Things get dropped in an evaporation chamber, and the pump port is a hole in its floor. Below it are a gate valve and a turbo pump. Please design the screen that catches loose parts there and still lets the chamber pump down.

The screen lies in a stainless rim that drops into the port. Measured from the port's axis, the rim has a seat of Ø98, 0.5 mm deep, round an opening of Ø90. Six small tabs are welded flat on the rim's top and reach inward to a radius of 46 mm; they keep the screen down.

The smallest loose items are M4 set screws, 4 mm across, and M3 screws with 5.5 mm heads. The turbo pump draws 65 L/s, and the screen should cost little of that. It works below 1e-5 mbar, collects stray metal film, and is lifted out with its rim to be stripped. We build 40 machines a year, with one screen each.

Two demands pull against each other: stop a 4 mm screw, and leave the port open. I laser cut the screen from 0.5 mm foil of 304, which stands stripping and needs no tool for 40 pieces a year.

The holes are 3 mm squares at 4 mm pitch, with 1 mm bars between them. A round part of 4 mm cannot enter a 3 mm square. There are 385 holes, or 385 · 9 mm² = 35 cm². Taken as thin openings at 11.6 L/s per cm², they pass about 400 L/s, six times what the pump draws.

The disc is Ø97.6, so it drops into the Ø98 seat with 0.2 mm all round. Its thickness equals the seat's depth; the foil lies flush with the rim, and the tabs can be welded on flat. The holes stop about 3 mm short of the edge. This leaves a solid border under the tabs.

The part in CadQuery (millimetres):

```python
"""Port screen."""

import math

import cadquery as cq

PORT_D = 96
SCREEN_LEDGE = 3
SCREEN_EYE = 3
SCREEN_PITCH = 4
FOIL = 0.5

r, count = PORT_D / 2, PORT_D // SCREEN_PITCH - 1
grid = [(i - (count - 1) / 2) * SCREEN_PITCH for i in range(count)]
eyes = [(x, y) for x in grid for y in grid if math.hypot(x, y) < r - SCREEN_LEDGE - FOIL]
screen = (
    cq.Workplane("XY")
    .circle(r + 0.8)
    .pushPoints(eyes)
    .rect(SCREEN_EYE, SCREEN_EYE)
    .extrude(FOIL, clean=False)
)

result = screen
```
